Operators drop screws, and a table's slide runs in an open slot above the electrics. Design the fixed strip that roofs this slot while the slide passes under and around it.

Take z = 0 at the strip's top and x = 0 on the slot's middle. End brackets stand 500.5 mm apart, with M3 screws at x ±53.5, z −4.5. The slot is 74 mm wide; gutters beside it reach x ±52.5 and must be roofed too. The moving saddle has its plate at z −10, screw heads up to z −8 within x ±33, and upright ears from x ±59.5 outward. The table passes at z 8.

A hand may rest on the strip with 30 N, and it must not touch the saddle then. 400 a year, in view.

The strip is carried only at its ends, so bending decides the section. A flat 3.5 mm sheet 115 mm wide would sag about 2.8 mm under 30 N at the middle, and use up most of the 4.5 mm over the saddle's screw heads.

I turn the edges down instead: 8 mm wide and 9 mm deep in all, with a 3.5 mm web between. The second moment rises from about 410 to 2,100 mm⁴, and 30 N gives 30 × 500.5³ / (48 × 69,000 × 2,100) = 0.54 mm. The gap to the saddle's plate is 1 mm. The hollow leaves 4.5 mm over the screw heads.

At 115 mm wide the strip covers both gutters and clears the ears by 2 mm each side. The thick edges also have room for the M3 threads, 8 mm deep in each end.

The section is constant, so it is extruded in 6063-T6, sawn, tapped and anodised.

The part in CadQuery (millimetres):

```python
"""Cover strip. Here x runs along the strip from one end, and y is the brief's x, across the slot; z = 0 is the top."""

import cadquery as cq

PITCH = {3: 0.5, 4: 0.7, 5: 0.8, 6: 1, 8: 1.25, 10: 1.5}
TAP_DRILL = {3: 2.5, 4: 3.3, 5: 4.2, 6: 5, 8: 6.8, 10: 8.5}
STRIP_W = 115
STRIP_Y = (-254.5, 246)
STRIP_T = 3.5
STRIP_EDGE = 9
STRIP_PORT = 53.5


def either(half):
    return -half, half


def both_halves(half):
    return [*half, *[(-y, z) for y, z in reversed(half)]]


def tapped(x, way, m, depth):
    """Blind tapped holes in one end of the strip, with their tap drill going on past the thread."""
    ports = cq.Workplane("YZ", origin=(x, 0, -STRIP_EDGE / 2)).pushPoints([(y, 0) for y in either(STRIP_PORT)])
    thread = ports.circle(m / 2).extrude(way * depth)
    drill = ports.circle(TAP_DRILL[m] / 2).extrude(way * (depth + 3 * PITCH[m]))
    return thread, drill


STRIP_SECTION = both_halves([(STRIP_W / 2 - 8, -STRIP_T), (STRIP_W / 2 - 8, -STRIP_EDGE), (STRIP_W / 2, -STRIP_EDGE), (STRIP_W / 2, 0)])

length = STRIP_Y[1] - STRIP_Y[0]
strip = (
    cq.Workplane("YZ")
    .polyline(STRIP_SECTION)
    .close()
    .extrude(length)
    .edges("|X").edges(">>Z[1]").fillet(2)
    .edges("|X").edges("<Z").fillet(1)
    .edges("|X").edges(">Z").fillet(1.5)
)
for x, way in ((0, 1), (length, -1)):
    for tool in tapped(x, way, 3, 8):
        strip = strip.cut(tool)

result = strip
```
